A roller chain 17 mm wide joins two sprockets whose axles are 559 mm apart, low in a robot's body. As it wears it grows up to 14 mm longer, which the rear axle takes up by moving back as much as 7 mm in its slots. Between settings the chain's lower run hangs toward the floor of the body, 37 mm below the links of a taut chain. This piece holds the run up from below, at a point 109 mm ahead of the rear axle. It is fixed to an upright side wall, 4 mm thick, whose inner face is 24.5 mm from the chain's middle; the wall can be drilled and reached from outside. The chain runs both ways at up to 0.35 m/s, with some grease and grit. Forty are needed a year.

With 7 mm of slack the free run would hang √(3 x 559 x 7 / 8) = 38 mm and scrape the floor. Held up here, its longest free part is 422 mm and hangs 33. With all 14 mm it would hang √(3 x 422 x 14 / 8) = 47 mm and scrape even so. The chain must therefore be tightened before its slack passes 7 mm, which moves the axle back by 3.5.

Acetal slides on steel without much wear or noise, and can be sawn from bar. The block is 26 mm high and 36 wide, so from the wall it reaches past the far side of the chain. Its top is 55 mm long, more than four links, which spreads the rubbing.

Both ends are mitred at 30 degrees, down to 85 mm at the bottom, so links ride up onto it in either direction. Two M6 threads, 20 mm deep and 28 apart, take screws through the wall, well clear of the worn face.

The model, in build123d:

```python
"""Chain slider."""

import math
from dataclasses import dataclass
from functools import cache
from build123d import *

DOWN = (Align.CENTER, Align.CENTER, Align.MAX)
PITCH = {2: 0.4, 2.5: 0.45, 3: 0.5, 4: 0.7, 5: 0.8, 6: 1, 8: 1.25, 10: 1.5, 14: 2}
TAP_DRILL = {2.5: 2.05, 3: 2.5, 4: 3.3, 5: 4.2, 6: 5, 8: 6.8, 10: 8.5, 14: 12}


@dataclass(frozen=True)
class Holes:
    """Like holes. Each place lies on the face, with its z pointing out of the material."""

    places: list
    d: float
    depth: float
    thread: float = 0  # size M
    thread_depth: float = 0
    sink: float = 0  # countersink's diameter
    reamed: bool = False
    through: bool = True


def tapped(places, m, depth, through=True):
    return Holes(places, TAP_DRILL[m], depth if through else depth + 3 * PITCH[m], m, depth, through=through)


def drill(*groups):
    """Cuts the holes into the part that is being built."""
    for holes in groups:
        with Locations(*holes.places):
            if holes.thread:
                Cylinder(holes.thread / 2, holes.thread_depth, align=DOWN, mode=Mode.SUBTRACT)
            if holes.depth > holes.thread_depth:
                Cylinder(holes.d / 2, holes.depth, align=DOWN, mode=Mode.SUBTRACT)
        if holes.sink:
            with Locations(*lifted(holes.places, 0.5)):
                Cone(holes.d / 2 - 0.2, holes.sink / 2 + 0.5, (holes.sink - holes.d) / 2 + 0.7, align=DOWN, mode=Mode.SUBTRACT)


def facing(point, way):
    """A place at the point, with z along the way."""
    return Location(Plane(point, z_dir=way))


def lifted(places, by):
    return [place * Pos(0, 0, by) for place in places]


def outline(points, plane=Plane.XZ):
    """A closed outline as a face; a third number is the radius at that corner."""
    face = Face(Wire.make_polygon([point[:2] for point in points]))
    for x, y, radius in [point for point in points if len(point) == 3]:
        face = face.fillet_2d(radius, [face.vertices().sort_by_distance((x, y, 0))[0]])
    return plane * face


SLIDER = (70, 36, 26)
SLIDER_SCREWS = (-14, 14)


def slider_taps():
    return tapped([facing((x, -SLIDER[1] / 2, 0), (0, -1, 0)) for x in SLIDER_SCREWS], 6, 20, through=False)


SLIDER_RAMP = 30


@cache
def make_chain_slider():
    length, width, height = SLIDER
    ramp = height / 2 * math.tan(math.radians(SLIDER_RAMP))
    with BuildPart() as slider:
        extrude(outline([(-length / 2 - ramp, -height / 2), (length / 2 + ramp, -height / 2), (length / 2 - ramp, height / 2), (ramp - length / 2, height / 2)]), width / 2, both=True)
        drill(slider_taps())
    return slider.part


result = make_chain_slider()
```
